Design the member that carries the steered drive unit of a 240 kg tow tractor, welded on two 25 mm walls with inner faces 209 mm either side of the steering axis, from 158 mm ahead of it to 196 mm behind. The unit is lowered through the part: it reaches 136 mm ahead, 133 mm behind, 141 mm to the left and 177 mm to the right, where its motor reaches 183 mm, though it may go in 10 mm off centre. Its 15 mm plate then lies on top, held by M12 screws 120 mm ahead, level with and 120 mm behind the axis, 197 mm to each side, and by two 10 mm dowels 60 mm behind, 194 mm to each side. Two frames above need M8 threads 50 mm ahead and 56 mm behind, 240 mm to each side, and two sensor leads rise 162 mm ahead, 100 and 135 mm to the left. The shell's inside stands 193 mm ahead and 276 mm to each side, with its front corners cut off by 64 mm. The wheel pushes up with 1500 N and pulls with 585 N; weight here is welcome. Yearly need: 150.

Stiffness is easy here, since the M12 screws stand only 12 mm inside the walls' faces. Weight over the drive wheel is what I want, so I take 25 mm S235 plate, laser cut, then drilled, reamed for the dowels and tapped. At 376 × 520 mm it weighs about 17.5 kg.

The opening is 290 × 360 mm. That leaves 9 mm ahead of the unit and 3 mm beside it. The motor passes with 7 mm to spare when the unit is lowered 10 mm off centre. The side strips are 80 mm wide and hold both the M12 and the M8 threads.

The M12 threads run right through. The M8 threads are blind, 16 mm deep. The dowel holes are 9.98 mm for a press fit, so the dowels stay here when the unit is lifted out. Two 16 mm holes in the 35 mm front strip take grommets for the leads. The front corners are cut by 44 mm, which keeps them about 6 mm off the shell.

CAD program (CadQuery, mm):

```python
"""Bridge. The drive unit is lowered through it. The steering axis is at x = 200, y = 0; ahead is -x, left is -y, and the underside is z = 0."""

import cadquery as cq

PITCH = {3: 0.5, 4: 0.7, 5: 0.8, 6: 1, 8: 1.25, 10: 1.5, 12: 1.75}
CORE = {3: 2.5, 4: 3.3, 5: 4.2, 6: 5, 8: 6.8, 10: 8.5, 12: 10.2}


def grid(xs, ys):
    return [(x, y) for x in xs for y in ys]


def both(v):
    return -v, v


def mirrored(half):
    """A whole outline from its +y half."""
    return [(x, -y) for x, y in half] + half[::-1]


SCANNER_PLUG_Y = -100
EDGE_PLUG_Y = -135
NOSE_PLUG_Y = (SCANNER_PLUG_Y, EDGE_PLUG_Y)
STEER_X = 200
HEAVY_T = 25
CABLE_HOLE = 16
CROSS_X = 396
BRIDGE_X = 20
BRIDGE_HALF = 260
BRIDGE_OPENING = (290, 360)
BRIDGE_CUT = 44
RISER_X = 38
TOWER_Y = 240
TOWER_BOLT_X = (150, 256)
DRIVE_BOLTS = grid((-120, 0, 120), both(197))
DRIVE_DOWELS = grid([60], both(194))
BRIDGE_DOWEL_HOLE = 9.98


def bevelled(x0, x1, half, cut):
    """A rectangle with its front corners cut off."""
    return mirrored([(x0, half - cut), (x0 + cut, half), (x1, half)])


def tapped(body, places, d, depth):
    """Blind threads that go in along -z of each place; the drill runs two pitches further."""
    return (
        body.pushPoints(places)
        .hole(d, depth)
        .pushPoints(places)
        .hole(CORE[d], depth + 2 * PITCH[d])
    )


BRIDGE_BOLTS, BRIDGE_DOWELS = ([(STEER_X + x, y) for x, y in places] for places in (DRIVE_BOLTS, DRIVE_DOWELS))
TOWER_BOLTS, TOWER_TAP, BRIDGE_WAYS = grid(TOWER_BOLT_X, both(TOWER_Y)), 16, grid([RISER_X], NOSE_PLUG_Y)

opening = (
    cq.Workplane("XY", origin=(STEER_X, 0, 0))
    .rect(*BRIDGE_OPENING)
    .extrude(HEAVY_T)
    .edges("|Z")
    .fillet(15)
)

plate = (
    cq.Workplane("XY")
    .polyline(bevelled(BRIDGE_X, CROSS_X, BRIDGE_HALF, BRIDGE_CUT))
    .close()
    .extrude(HEAVY_T)
    .cut(opening)
    .faces(">Z")
    .workplane(origin=(0, 0, HEAVY_T))
    .pushPoints(BRIDGE_WAYS)
    .hole(CABLE_HOLE)
    .pushPoints(BRIDGE_DOWELS)
    .hole(BRIDGE_DOWEL_HOLE)
    .pushPoints(BRIDGE_BOLTS)
    .hole(12)
)

result = tapped(plate, TOWER_BOLTS, 8, TOWER_TAP)
```
